This is one of two long uprights of a robot's gripping tool. Heights are from its lower end; the tool's front is the side that faces the moulding.

Bolted through it from front to back, all M6:
- cross bars at 545 and 1,040
- the tool's base plate, behind, at 583 and 707
- suction cup holders, in front, at 20, 170 and 260

Two small grippers, 0.24 kg each, sit on its left side, centred at 220 and 355, each on two M6 bolts 24 apart that enter from the right. Each cup carries up to 26 N at peak acceleration. Bolts must stay tight although the tool is shaken every cycle, and spacer sleeves of 10 mm diameter are available. The robot lifts it, so it should weigh about 1 kg. 120 a year.

A light, straight bar that is drilled on two sides suggests square tube. In 6061-T6, 30 x 30 x 3 mm and 1,135 mm long, it weighs 1.0 kg.

The three cups pull on levers of 563, 413 and 323 mm from the lower base bolt, 34 N·m together. Across that bolt's hole they cause about 17 MPa. The tube, grippers and cup holders, shaken with them, add less than as much again, and 6061-T6 yields at about 240 MPa, so stiffness and bolting room set the size.

Tightening a bolt across a 3 mm wall would squeeze the tube and the joint would work loose. Each bolt therefore gets a sleeve. The hole is 10.2 mm in the wall where the sleeve enters and 6.6 mm in the opposite wall, which the sleeve rests against. There are seven such pairs from front to back, and four from left to right for the grippers. The two directions never meet at one height.

It is sawn to length and cross-drilled, with no welding.

The model, in CadQuery:

```python
"""Right tool spine. z = 0 lies 645 mm above its lower end, midway between the base plate's bolts, and the front looks to -y.
The heights among the constants are the robot's own, in which the lower end stands at 65."""

import cadquery as cq

CLEAR = {6: 6.6}
TOOL_Z = 710
BAR = 30
BAR_WALL = 3
SLEEVE_HOLE = 10.2
SPINE_X, SPINE_TOP, SPINE_FOOT = 62, 1200, 65
TOOL_BOLT_Z = (TOOL_Z - SPINE_X, TOOL_Z + SPINE_X)
CROSS_Z = (610, 1105)
CUP_Z = (85, 235, 325)
GRIPPER_Z = (285, 420)
GRIPPER_SCREWS = (-12, 12)

BAR_BOLTS = [(0, z - TOOL_Z) for z in (*CROSS_Z, *TOOL_BOLT_Z, *CUP_Z)]
GRIPPER_BOLTS = [(0, z + s - TOOL_Z) for z in GRIPPER_Z for s in GRIPPER_SCREWS]

# Square tube along z, cross-drilled for M6; the sleeves go in by its front wall.
piece = (
    cq.Workplane("XY", origin=(0, 0, SPINE_FOOT - TOOL_Z))
    .rect(BAR, BAR)
    .rect(BAR - 2 * BAR_WALL, BAR - 2 * BAR_WALL)
    .extrude(SPINE_TOP - SPINE_FOOT)
)
piece = (
    piece.copyWorkplane(cq.Workplane("XZ", origin=(0, BAR / 2, 0)))
    .pushPoints(BAR_BOLTS)
    .circle(CLEAR[6] / 2)
    .cutBlind(BAR_WALL)
    .copyWorkplane(cq.Workplane("XZ", origin=(0, -BAR / 2, 0)))
    .pushPoints(BAR_BOLTS)
    .circle(SLEEVE_HOLE / 2)
    .cutBlind(-BAR_WALL)
)

# The grippers' bolts cross from side to side, with their sleeves in the left wall.
piece = (
    piece.copyWorkplane(cq.Workplane("YZ", origin=(BAR / 2, 0, 0)))
    .pushPoints(GRIPPER_BOLTS)
    .circle(CLEAR[6] / 2)
    .cutBlind(-BAR_WALL)
    .copyWorkplane(cq.Workplane("YZ", origin=(-BAR / 2, 0, 0)))
    .pushPoints(GRIPPER_BOLTS)
    .circle(SLEEVE_HOLE / 2)
    .cutBlind(BAR_WALL)
)

result = piece
```
